Upper body of a bench centrifuge, 20,000 a year. Millimetres from rotor axis and bench, y rearward:
- Base: lip radius 75.3 above z10; post tops z45 at (±55,±25), (0,−46); 2.9 screws.
- Lid: 3.0 pins, axis y83, z54.2; lug space |x| 41.3–49.2; spring leg, 1.1 wire, below axis at x25; rim lands at z50. Opens to 90°, stopped on its back face, 3.5 behind the axis. Finger-released catch bar: opening 17 wide, top z47.8, inner radius 70.4.
- Drive: three spools, bore 5.8, 14 long, centred z46.8, radius 25.5 at 90/210/330°; 27.7 can and 15-wide legs (radius 15–16.5) sway 1.5.
- Cover: foot bore radius 26, screws radius 20.5 midway between spools.
- Plunger: 3.0 nose, 2.0 fin, radius 70.6 at −119°, rising to z55.
- Board: top z28.5, screws (−28,−42), (−40,60).
- Rear, y84: rocker 19.4×13 at x18, z30; plug opening 12.5 across at x−32.5, z35.
- Tube tips reach radius 44, z60.6. Spills stay out of the drive.

So many neighbours meet here that one ABS moulding with 2.5 mm walls makes sense. Slides form the catch, the rear openings and the pin holes.

The bowl's floor is at z 56, 4 mm under the rim and 4.6 mm under the tube tips. A ring 1.5 mm high stands just inside the cover's foot and keeps spilt liquid from the motor's opening.

The catch is a tongue cut free by two slots: 24.4 mm wide, 16.5 mm long and up to 0.95 mm thick. Its rib reaches radius 71.1, about 0.7 mm over the lid's bar. The rib's top slopes, so the closing lid bends the tongue; its underside is level, so a pull doesn't free it. A 4.5 mm radius at the root spreads the bending.

Lugs 7 mm thick have 2.95 mm holes that grip the pins. Bosses are 6 mm across with 2.3 mm pilots, drafted 0.6 degrees. The spools slide over three of them.

The part in build123d (millimetres):

```python
"""Housing."""

import math
from functools import cache
from build123d import *

WALL, DRAFT, CORE_DRAFT = 2.5, 1, 0.6
BODY_R = 78
WAIST_R = 76.7
SHOULDER_R = 73.6
SEAM_Z = 10
WAIST_Z = 30
SHOULDER_Z = 50
BOWL_Z = 56
RIM_Z = 60
COLLAR_R, RIM_R, BOWL_R, FLOOR_R = 70, 67.3, 56.5, 52
BACK, TAIL_ANGLE, CORNER_R = 84, 20, 8  # flat back
SHELF_Y, SHELF_T, STOP_W, STOP_H = 89.5, 3.8, 2, 0.7  # carries the hinge and the lid's stop
BOSS_D, PILOT_D, CLEAR_D = 6, 2.3, 3.2  # for 2.9 thread-forming screws
FRONT_POST = -46
POST_Z = 45
POSTS = [(x, y) for x in (-55, 55) for y in (-25, 25)] + [(0, FRONT_POST)]
VENT_PITCH = 5
OUTLET_X, OUTLET_Z, OUTLET = -10, 34, (18, 2)  # slots that let the air out through the back
WINDOW_W, WINDOW_Z, SLOT_W, SLOT_Z = 26.6, 41, 1.1, 57.5
TONGUE_Y, TONGUE_Z, CROWN_R = -69.2, 42.3, 185
TONGUE_T, ROOT_Y, ROOT_Z, ROOT_R = 0.95, -61, 58.8, 4.5  # the rim is thinned to ROOT_Z and bends with the tongue
SILL_Y = -72
SILL_SLOPE = 8
LEDGE_Y, LEDGE_Z = -78.5, 45.2
RIB_W, RIB_R, RIB_H = 14, 71.1, 1.5
TAB_W = 33.4
TAB_END_W = 23.4
TAB_H = 4.7
BAR_H = 1.5
HANG = 1  # the latched lid hangs so far above the shoulder, which lets the rib snap over its bar
RIB_Z = SHOULDER_Z + HANG + BAR_H - TAB_H
EAR_X = 49.2
EAR_T = 3.3
EAR_Y = 70
HINGE_Y = 83
HINGE_H = 4
LID_GAP = 0.2
LUG_X = 45.3
LUG_T = 7
LUG_R = 4
LUG_HOLE = 2.95
WIRE_D = 1.1
COIL_R = 2.7
LEG = 14
COIL_X = 25
COVER_SCREW_R = 20.5
DAM_R = 26
SWAY = 1.5
CAN_D = 27.7
SHEET = 1.52
BEND_R = 1.5
ARM_W = 15
ARM_R = 15
ARMS = (90, 210, 330)
MOUNT_R = 25.5
DAMPER_L = 14
SQUEEZE = 0.3
MOUNT_Z = BOWL_Z - WALL - DAMPER_L / 2 + SQUEEZE
WASHER_Z = MOUNT_Z - DAMPER_L / 2 + SQUEEZE
PLUNGER_ANGLE, NOSE_R, NOSE_D, STROKE, FIN_T = -119, 70.6, 3, 5, 2
BOARD_X = -32.5
BOARD_Z = 28.5
BOARD_SCREWS = [(-28, -42), (-40, 60)]
SOCKET_AXIS = 6.5
PLUG_HOLE = 12.5
ROCKER_X = 18
ROCKER_Z = 30
ROCKER_CUT = (19.4, 13)
UP = (Align.CENTER, Align.CENTER, Align.MIN)


def sin(angle):
    return math.sin(math.radians(angle))


def cos(angle):
    return math.cos(math.radians(angle))


def tan(angle):
    return math.tan(math.radians(angle))


def polar(r, angle):
    return r * cos(angle), r * sin(angle)


MOUNTS = [polar(MOUNT_R, angle) for angle in ARMS]
COVER_SCREWS = [polar(COVER_SCREW_R, angle + 180) for angle in ARMS]
EAR_OUT = EAR_X + EAR_T
HINGE_Z, PIN_X = SHOULDER_Z + LID_GAP + HINGE_H, EAR_OUT + 0.2


def profile(*corners, on=Plane.XZ):
    """A closed outline; a third number rounds that corner."""
    with BuildSketch(on) as outline:
        Polygon(*[corner[:2] for corner in corners], align=None)
        for x, y, radius in (corner for corner in corners if len(corner) == 3):
            fillet(outline.vertices().sort_by_distance((x, y, 0))[0], radius)
    return outline.sketch


def plan(r, z, back):
    """The body seen from above: round in front, with tangents to a flat back."""
    x, y = polar(r, TAIL_ANGLE)
    end = x - (back - y) * tan(TAIL_ANGLE)
    with BuildSketch(Plane.XY.offset(z)) as outline:
        with BuildLine():
            ThreePointArc((-x, y), (0, -r), (x, y))
            Polyline((x, y), (end, back), (-end, back), (-x, y))
        make_face()
        fillet(outline.vertices().group_by(Axis.Y)[-1], CORNER_R)
    return outline.sketch


def tab(grow, z, inner_r, outer_r):
    """The lid's catch tab, hanging from z; grown, it is the notch that takes it."""
    top, end = TAB_W / 2 + grow, TAB_END_W / 2 + grow
    with BuildPart() as part:
        extrude(profile((-top, z), (-end, z - TAB_H), (end, z - TAB_H), (top, z)), BODY_R, dir=(0, -1, 0))
        ring = profile((inner_r, z), (inner_r + 0.1, z - TAB_H - 1), (outer_r, z - TAB_H - 1), (outer_r, z))
        revolve(ring, Axis.Z, mode=Mode.INTERSECT)
    return part.part


def leg_seat(x, axis_z, side, deep):
    """A grooved pad for a leg of the lid spring, above (1) or below (-1) the hinge's axis."""
    with BuildPart() as seat:
        floor = Plane((x, HINGE_Y - LEG + 3, axis_z + side * (COIL_R + WIRE_D / 2)), (1, 0, 0), (0, 0, -side))
        with BuildSketch(floor.offset(-1.5)):
            Rectangle(WIRE_D + 3.1, 5)
        extrude(amount=deep + 1.5, taper=CORE_DRAFT)
        with BuildSketch(floor):
            Rectangle(WIRE_D + 0.3, 6)
        extrude(amount=deep, taper=-CORE_DRAFT, mode=Mode.SUBTRACT)
    return seat.part


def sill_z(y):
    """The sill falls outward, so that the ledge can dip until the latch is free."""
    return WINDOW_Z + (y - SILL_Y) * tan(SILL_SLOPE)


def tongue_y(z):
    """The middle of the tongue's face, which leans with the collar."""
    return TONGUE_Y + (z - SHOULDER_Z) * (COLLAR_R - RIM_R) / (RIM_Z - SHOULDER_Z)


@cache
def housing_room():
    """The hollow under the housing, before its bosses."""
    deck, rim, floor = SHOULDER_Z - WALL, RIM_Z - WALL, BOWL_Z - WALL
    with BuildPart() as room:
        rows = (BODY_R, SEAM_Z, 2), (WAIST_R, WAIST_Z, 2.25), (SHOULDER_R, SHOULDER_Z, 2.5)
        loft([plan(r - WALL, z, BACK - panel) for r, z, panel in rows])
        split(bisect_by=Plane.XY.offset(deck), keep=Keep.BOTTOM)
        add(tab(4, deck, COLLAR_R - 2, BODY_R), mode=Mode.SUBTRACT)  # floor of the notch
        revolve(profile((0, deck - 1), (COLLAR_R - 2.1, deck - 1), (COLLAR_R - 2.1, deck), (RIM_R - 2, rim, 0.5),
                        (BOWL_R + 1, rim, 1), (FLOOR_R + 1, floor, 3), (0, floor)), Axis.Z)
    return room.part


def plunger_way():
    """The hole in the shoulder and the slit in the collar that guide the plunger."""
    high = SHOULDER_Z + STROKE + 0.8 - WINDOW_Z
    with BuildPart() as way:
        with Locations(Rot(0, 0, PLUNGER_ANGLE) * Pos(NOSE_R, 0, WINDOW_Z)):
            Cylinder(NOSE_D / 2 + 0.2, high, align=UP)
        with BuildSketch(Plane.XY.offset(WINDOW_Z)):
            with Locations(Rot(0, 0, PLUNGER_ANGLE) * Pos(NOSE_R - 3, 0)):
                Rectangle(6, FIN_T + 0.7)
        extrude(amount=high, taper=CORE_DRAFT)
    return way.part


def latch_window():
    """What is cut from wall, collar and rim to make room for the tongue and its root."""
    top, rim = RIM_Z + 1, RIM_Z - WALL - 0.5
    with BuildPart() as window:
        extrude(profile((-BODY_R, sill_z(-BODY_R)), (ROOT_Y, sill_z(ROOT_Y)), (ROOT_Y, rim), (-BOWL_R - 1, rim), (-BOWL_R - 2, ROOT_Z, 0.8),
                        (ROOT_Y, ROOT_Z), (ROOT_Y, top), (-BODY_R, top), on=Plane.YZ), WINDOW_W / 2, both=True)
    return window.part


def back_openings():
    """The rocker's cut-out, the hole for the supply's plug and the air outlet."""
    with BuildPart() as openings:
        with BuildSketch(Plane.XZ.offset(-BACK - 1)):
            with Locations((ROCKER_X, ROCKER_Z)):
                Rectangle(*ROCKER_CUT)
            with Locations((BOARD_X, BOARD_Z + SOCKET_AXIS)):
                Circle(PLUG_HOLE / 2)
            with Locations((OUTLET_X, OUTLET_Z)), GridLocations(VENT_PITCH, 0, 5, 1):
                SlotOverall(*OUTLET, rotation=90)
        extrude(amount=WALL + 1.2)
    return openings.part


def latch():
    half, middle = WINDOW_W / 2 - SLOT_W, TONGUE_Y + TONGUE_T / 2
    face, crown = [(TONGUE_Y - 0.2, TONGUE_Z), (TONGUE_Y, SHOULDER_Z)], Axis((0, TONGUE_Y + CROWN_R, 0), (0, 0, 1))
    with BuildPart() as tongue:
        # The crowned face thins the tongue toward the slots
        front = profile(*face, (tongue_y(RIM_Z), RIM_Z, 1.5), (ROOT_Y, RIM_Z), (ROOT_Y, TONGUE_Z), on=Plane.YZ)
        revolve(front.rotate(crown, -10), crown, 20)
        # Its back is flat and sweeps into the rim, so that the slots end in a thick root that hardly bends
        extrude(profile(*[(y + TONGUE_T, z) for y, z in face], (tongue_y(ROOT_Z) + TONGUE_T, ROOT_Z, ROOT_R), (ROOT_Y, ROOT_Z), (ROOT_Y, RIM_Z),
                        (-BODY_R, RIM_Z), (-BODY_R, TONGUE_Z), on=Plane.YZ), WINDOW_W / 2, both=True, mode=Mode.INTERSECT)
        with BuildSketch(Plane.XZ):
            with Locations((0, (WINDOW_Z + SLOT_Z) / 2)), GridLocations(WINDOW_W - SLOT_W, 0, 2, 1):
                SlotCenterToCenter(SLOT_Z - WINDOW_Z, SLOT_W, rotation=90)
        extrude(amount=BODY_R, mode=Mode.SUBTRACT)
    with BuildPart() as part:
        # Finger ledge
        extrude(profile((-half, middle), (0.3 - half, LEDGE_Y, 5), (half - 0.3, LEDGE_Y, 5), (half, middle), on=Plane.XY.offset(TONGUE_Z)),
                LEDGE_Z - TONGUE_Z, dir=(0, 0, 1))
        extrude(profile((middle, TONGUE_Z), (LEDGE_Y, TONGUE_Z + 0.2, 0.6), (LEDGE_Y, LEDGE_Z - 1, 0.8), (middle, LEDGE_Z), on=Plane.YZ),
                half, both=True, mode=Mode.INTERSECT)
        add(tongue.part)
        # Catch rib: a ramp on top, and a level underside, so that a pull on the lid draws it further in
        root = -TONGUE_Y - 0.1
        rib = profile((root, RIB_Z), (RIB_R, RIB_Z), (RIB_R, RIB_Z + 0.4), (RIB_R - 1, RIB_Z + RIB_H, 0.5), (root, RIB_Z + RIB_H + 0.1))
        with BuildPart():
            revolve(rib.rotate(Axis.Z, -100), Axis.Z, 20)
            with BuildSketch():
                RectangleRounded(RIB_W, 2 * RIB_R + 0.2, 2)
            extrude(amount=RIM_Z, mode=Mode.INTERSECT)
        # Rib and ledge are blended into the face, which bends
        ledge_root, rib_root = part.faces().sort_by_distance((0, TONGUE_Y, RIB_Z - 1))[0].inner_wires().sort_by(Axis.Z)
        fillet([ledge_root.edges().sort_by(Axis.Z)[-1], *rib_root.edges()], 0.4)
    return part.part


def shelf_z(y):
    """The hinge shelf thickens toward the wall."""
    return SHOULDER_Z - SHELF_T - (SHELF_Y - y) * tan(2 * DRAFT)


def shelf():
    front, ridge, top = EAR_Y - 2, SHELF_Y - STOP_W, SHOULDER_Z + STOP_H
    with BuildPart() as part:
        extrude(profile((front, shelf_z(front)), (SHELF_Y, shelf_z(SHELF_Y)), (SHELF_Y - 0.1, top), (ridge, top), (ridge, SHOULDER_Z), (front, SHOULDER_Z),
                        on=Plane.YZ), PIN_X, both=True)
        with BuildSketch(Plane.XY.offset(shelf_z(front))):
            Rectangle(2 * PIN_X, 3 * SHELF_Y)
        extrude(amount=2 * SHELF_T, taper=DRAFT, mode=Mode.INTERSECT)
    return part.part


@cache
def make_housing():
    with BuildPart() as housing:
        loft([plan(BODY_R, SEAM_Z, BACK), plan(WAIST_R, WAIST_Z, BACK), plan(SHOULDER_R, SHOULDER_Z, BACK)])
        fillet(housing.faces().sort_by(Axis.Z)[-1].edges(), 0.8)
        # Collar, rim and bowl
        revolve(profile((0, SHOULDER_Z), (COLLAR_R, SHOULDER_Z), (RIM_R, RIM_Z, 1.5), (BOWL_R, RIM_Z, 1.5), (FLOOR_R, BOWL_Z, 2),
                        (DAM_R - 0.2, BOWL_Z), (DAM_R - 0.4, BOWL_Z + 1.5), (DAM_R - 1.7, BOWL_Z + 1.5), (DAM_R - 1.9, BOWL_Z), (0, BOWL_Z)), Axis.Z)
        # Hinge shelf, the ridge that stops the lid's heel, and the lugs
        add(shelf())
        with BuildSketch(Plane.XY.offset(SHOULDER_Z)):
            with Locations((-LUG_X, HINGE_Y), (LUG_X, HINGE_Y)):
                Rectangle(LUG_T, 2 * LUG_R)
        extrude(amount=HINGE_H + LUG_R, taper=DRAFT)
        fillet(housing.edges(Select.LAST).filter_by(Axis.X).group_by(Axis.Z)[-1], LUG_R - 0.3)
        with Locations(Location((0, HINGE_Y, HINGE_Z), (0, 90, 0))):
            Cylinder(LUG_HOLE / 2, 2 * EAR_X, mode=Mode.SUBTRACT)
        add(leg_seat(COIL_X, HINGE_Z, -1, 1.5))
        add(housing_room(), mode=Mode.SUBTRACT)
        # Latch and plunger
        add(tab(0.6, SHOULDER_Z, COLLAR_R, BODY_R), mode=Mode.SUBTRACT)
        add(latch_window(), mode=Mode.SUBTRACT)
        add(latch())
        add(plunger_way(), mode=Mode.SUBTRACT)
        # Bosses for base, board and dampers
        for (x, y), z in [(at, POST_Z) for at in POSTS] + [(at, BOARD_Z) for at in BOARD_SCREWS] + [(at, WASHER_Z) for at in MOUNTS]:
            r = math.hypot(x, y)
            top = (SHOULDER_Z if r > COLLAR_R else RIM_Z if r > BOWL_R else BOWL_Z) - WALL
            with Locations((x, y, z)):
                Cone(BOSS_D / 2, BOSS_D / 2 + (top + 2 - z) * tan(CORE_DRAFT), top + 2 - z, align=UP)
                Cone(PILOT_D / 2, PILOT_D / 2 - (top - z) * tan(CORE_DRAFT), top - z, align=UP, mode=Mode.SUBTRACT)
        # Openings for motor, bracket, cover screws, rocker, plug and air
        with BuildSketch(Plane.XY.offset(BOWL_Z)):
            Circle(CAN_D / 2 + 2 * SWAY)
            with PolarLocations(ARM_R, len(ARMS), ARMS[0]):
                RectangleRounded(2 * (SHEET + BEND_R + SWAY), ARM_W + 3 * SWAY, 2)
            with Locations(*COVER_SCREWS):
                Circle(CLEAR_D / 2)
        extrude(amount=-WALL, mode=Mode.SUBTRACT)
        add(back_openings(), mode=Mode.SUBTRACT)
    return housing.part


result = make_housing()
```
